Hire crews break propellers, so a spraying drone needs a clamp that lets them be changed in the field. This part presses the propeller onto the motor.

Measured from the top of the propeller's hub:
- The hub is carbon fibre, 30 mm across and 4.4 thick, with clearance holes for M3.
- A centring spigot in its middle ends 0.4 below the top.
- The motor has two M3 threads 18 apart. They start 4.4 down and are 6.5 long; screws must not come out beneath, where the coils are.

The joint passes 60 N of lift and 2 N m of torque at 5,100 rpm. It must be balanced, and it gets wet with spray. Above it there is open air. Quantity: 1,200 a year.

A round part is balanced by its shape, so I turn the cap from 6061-T6 bar and then drill it. It is anodised last, because bare aluminium corrodes where it touches wet carbon. It is 26 mm across, inside the propeller's 30 mm hub. Its flat underside bears on the hub alone, since the spigot ends lower.

Two M3 x 20 cap screws sit in 6 mm counterbores, 5 deep, so no head stands out. Under each head are 9.5 mm of cap and 4.4 of propeller, which leaves 6.1 mm in the 6.5 mm thread. The long clamped length also keeps more tension when the carbon hub settles. Medium-strength threadlocker, fresh at every change of propeller, keeps the screws from shaking loose.

If friction failed, each screw would carry 2 N m / 18 mm = 111 N sideways. A central well, 8 across and 8 deep, removes about a gram and leaves 2 mm to each counterbore.

The part in build123d (millimetres):

```python
"""Propeller cap."""

from build123d import *

M3_CLEAR = 3.4
PROP_PCD = 18
CAP_D, CAP_H, CAP_WELL, CAP_WELL_DEEP, CAP_DISH = 26, 14.5, 6, 5, (8, 8)


def turned(*profile):
    """A body of revolution about z through the points (radius, height)."""
    with BuildPart() as part:
        with BuildSketch(Plane.XZ):
            Polygon(*profile, align=None)
        revolve(axis=Axis.Z)
    return part.part


PROP_SCREWS = [(side * PROP_PCD / 2, 0) for side in (1, -1)]

with BuildPart() as part:
    add(turned((0, 0), (CAP_D / 2, 0), (CAP_D / 2, CAP_H - 0.5), (CAP_D / 2 - 0.5, CAP_H), (CAP_DISH[0] / 2, CAP_H), (CAP_DISH[0] / 2, CAP_H - CAP_DISH[1]), (0, CAP_H - CAP_DISH[1])))
    with Locations(*[(x, y, CAP_H) for x, y in PROP_SCREWS]):
        CounterBoreHole(M3_CLEAR / 2, CAP_WELL / 2, CAP_WELL_DEEP)

result = part.part
```
